A classroom robot carries each wheel motor in a closed casing below its deck. Design the bracket between casing and deck; one design serves both sides, 400 a year.

Datum: middle of the deck's lower side edge; x outward, y along the robot, z up.

- Deck: 3 mm thick, 8-32 screws at x -15, y ±29.
- Casing: 36 along y, 30 high, centred on the axle at z -28. It slides in from outside and continues inward.
- Casing ears: 4 thick, seated on the bracket's outer face at x 0, with 8-32 screws at y ±24, z -28. Round these screws the casing's sides are hollowed to 7.2 radius, from x 0 to x -15.5, for the spanner.
- Screws 12.7 long, nuts 3.9 high with washer, tightened with a ring spanner 14 across.
- Floor at z -76.
- Wheel load: 45 N upward at x 27, when a child leans on one side of the robot; drive torque up to 0.4 N m about the axle.

An angle bracket does this: a wall with a window for the casing, and a flange under the deck. At 400 a year without a tool it is printed in PETG, lying on its outer face so that the ears get a flat seat.

The wall is 4.5 thick. Ear, wall and nut then make 12.4, just inside the 12.7 screw. Level with the ears' screws, window and holes leave 30.4 mm of wall; the wheel bends it with 45 x 29 = 1,300 N mm, or 13 MPa.

The window leaves 0.3 at each end and above the casing, and 2 below. The wall is 51 deep and ends 25 above the floor.

Printed this way, the flange stands across the layers, its weak direction. A hollow gusset of 25 radius at each end ties it to the wall. The gussets are only 1.6 thick, which leaves 7.4 mm from screw centre to gusset, 0.4 more than the spanner's radius. At 2 thick they would leave 7, the spanner's own radius: that is no clearance at all, and a slightly fat print would stop the spanner. The thin gussets are strong enough: the wheel pulls on the deck screws with 45 x 27 / 15 = 81 N, which would bend even a bare flange at the wall with only 81 x 10.5 = 850 N mm, or 4 MPa.

The part in build123d (millimetres):

```python
"""Motor mount. Origin: the middle of the top outer edge. The motor unit goes through its window from outside."""

from build123d import *

SIDES = (1, -1)  # the bracket's two ends, along y
UNC_HOLE = 4.5
AXLE_Z = 48
PLATE_Z = 76
PLATE_W = 147
FLANGE_T = 4
BRACKET_H = 51
MOUNT_L, MOUNT_T, MOUNT_R, MOUNT_FLANGE = 76, 4.5, 17, 23.5
MOUNT_HOLE = (58.5, 29)
MOUNT_GUSSET_R = 25
GUSSET_T = 1.6  # thin, to leave the nuts room for a spanner
MOUNT_WINDOW = (36.6, 31, 63.3)  # width, sill, head
POD_EAR_Y = 24


def pair(x, y):
    return [(s * x, y) for s in SIDES]


def gusset(radius, reach):
    """The hollow corner under a flange that reaches so far: from the origin toward -x and -y."""
    with BuildSketch() as web:
        Rectangle(min(radius, reach), radius, align=Align.MAX)
        with Locations((-radius, -radius)):
            Circle(radius, mode=Mode.SUBTRACT)
    return web.sketch


width, sill, head = MOUNT_WINDOW
web = gusset(MOUNT_GUSSET_R, MOUNT_FLANGE - MOUNT_T)
with BuildPart() as mount:
    with BuildSketch(Plane.YZ) as wall:
        Rectangle(MOUNT_L, BRACKET_H, align=(Align.CENTER, Align.MAX))
        fillet(wall.vertices().group_by(Axis.Y)[0], MOUNT_R)
        with Locations((0, (sill + head) / 2 - PLATE_Z)):
            RectangleRounded(width, head - sill, 1, mode=Mode.SUBTRACT)
        with Locations(*pair(POD_EAR_Y, AXLE_Z - PLATE_Z)):
            Circle(UNC_HOLE / 2, mode=Mode.SUBTRACT)
    extrude(amount=-MOUNT_T)
    with BuildSketch():
        Rectangle(MOUNT_FLANGE, MOUNT_L, align=(Align.MAX, Align.CENTER))
        with Locations(*[(MOUNT_HOLE[0] - PLATE_W / 2, s * MOUNT_HOLE[1]) for s in SIDES]):
            Circle(UNC_HOLE / 2, mode=Mode.SUBTRACT)
    extrude(amount=-FLANGE_T)
    with BuildSketch(*[Plane.XZ.offset(s * (MOUNT_L - GUSSET_T) / 2) for s in SIDES]):
        with Locations((-MOUNT_T, -FLANGE_T)):
            add(web)
    extrude(amount=GUSSET_T / 2, both=True)

result = mount.part
```
